- The outer face of a carrying harness, between the wearer's shoulder blades. It hides the frame's head and takes the scuffs.
- Datum: the middle of the lower edge of the yoke behind it, y up.
- Yoke: its edge runs from 42 mm either side at y = 0 out to 103 mm at y = 62, then straight up to y = 150. The cover is sewn to it along that edge.
- A layer of 2 mm foam lies under the cover. One binding tape, folded round both, reaches 9 mm in from the finished edge, and the layers stop 2 mm inside that edge.
- Two push caps, 35 mm across, hang with their centres 89 mm either side and their lower faces at y = 178. Fingers must reach them from below.
- No structural load; rain, abrasion and regular washing.
- 500 a year.

This panel only has to wear well and stay clear of the controls, so it is a flat piece of 1 mm printed cloth. A cutting die gives the same outline every time, which matters when a binding is sewn round it.

The finished outline follows the yoke's lower edge and sides up to y = 146. From there it slopes inward to 28 mm either side at y = 201. That slope passes about 8 mm from the push caps and leaves them open from below.

The cloth itself is cut 2 mm inside the finished outline, 202 mm wide and 197 mm high, so that it ends within the roll of the binding. The tape still laps it by 7 mm, enough for the seam. All corners of the finished outline have 20 mm radii, round which the tape folds without pleats. There are no holes, as no fastener has to be reached through this face.

The model, in CadQuery:

```python
"""Upper cover."""

import cadquery as cq

CLOTH = 1
ROLL = 2
CORNER = 20
UPPER_OUTLINE = [(42, 0), (103, 62), (103, 146), (28, 201)]


def whole(half):
    """Both sides of a symmetric outline."""
    return [*half, *((-x, y) for x, y in reversed(half))]


result = (
    cq.Workplane("XY")
    .polyline(whole(UPPER_OUTLINE))
    .close()
    .offset2D(-ROLL)
    .extrude(CLOTH)
    .edges("|Z")
    .fillet(CORNER - ROLL)
)
```
